Background: a drone's propeller has two folding blades. Each turns on a steel sleeve whose lower end sits in the hub. This piece ties the upper ends together and limits the fold.

- Sleeves: 9.98 mm across, with 0.3 mm chamfers, 54 mm apart. Their ends stand 2 mm above the disc springs on the blades.
- The springs are 20 mm across and press up with under 200 N each; the piece lies on them.
- An M6 screw goes down through each sleeve and clamps the piece on it at 6 N m.
- Blade roots: 22 mm wide, rounded about the sleeve, 6 mm thick, their tops 1.7 mm below the springs' upper face.
- Blades must fold at least 90 degrees either way, and be stopped before 100.
- At 4,800 rpm each sleeve pulls outward on this piece with up to 1,500 N.
- It must be balanced about the shaft, and stand spray.
- 12,000 a year.

The pull runs straight from sleeve to sleeve, so a flat link does the work. I mill it from 6061-T6 bar: wrought metal has no casting pores where the blades hang.

The link is 4 mm thick and 22 mm wide with round ends. On its underside are two 10 mm seats, 2 mm deep, so the sleeves and not the screws take the side load. Beyond the lead-in and the sleeve's chamfer, 1.1 mm of seat bears: 1,500 N over 11 mm² is 136 MPa, under the alloy's yield of about 240 MPa.

Between the blades a block 30 mm long hangs 5 mm down and overlaps the roots by 3.3 mm. Open blades clear it by 1 mm; folded ones meet its corners at 95 degrees. The holes for the M6 screws are 6.2 mm, and a 12 mm hole goes through the middle. All of it is symmetrical about the shaft. Edges are tumbled, then the piece is anodised.

CAD program (CadQuery, mm):

```python
"""Hub strap. z = 0 is the face on the disc springs; the block between the blades is their stop."""

import cadquery as cq

LEAD_IN = 0.6
BLADE_PIVOT = 27
PIVOT_D = 10
PIVOT_SEATS = (3, 2)
BLADE_ROOT_R = 11
STRAP_T = 4
STRAP_STOP = 15
STRAP_STOP_DEEP = 5
STRAP_HOLE, STRAP_PIVOT_HOLE = 12, 6.2


def lead_bore(d, depth):
    """A parallel bore up from z = 0, with a lead-in at its mouth."""
    r = d / 2
    return (
        cq.Workplane("XZ")
        .polyline([(0, 0), (r + LEAD_IN, 0), (r, LEAD_IN), (r, depth), (0, depth)])
        .close()
        .revolve(360, (0, 0, 0), (0, 1, 0))
    )


SIDES = (1, -1)  # the link's two ends, along x
PIVOTS = [(s * BLADE_PIVOT, 0) for s in SIDES]

strap = cq.Workplane("XY").slot2D(2 * (BLADE_PIVOT + BLADE_ROOT_R), 2 * BLADE_ROOT_R).extrude(STRAP_T)
stop = cq.Workplane("XY").rect(2 * STRAP_STOP, 2 * BLADE_ROOT_R).extrude(-STRAP_STOP_DEEP)

strap = (
    strap.union(stop)
    .faces(">Z")
    .workplane(origin=(0, 0, STRAP_T))
    .hole(STRAP_HOLE)
    .pushPoints(PIVOTS)
    .hole(STRAP_PIVOT_HOLE)
)

seat = lead_bore(PIVOT_D, PIVOT_SEATS[1])
for x, y in PIVOTS:
    strap = strap.cut(seat.translate((x, y, 0)))

result = strap
```
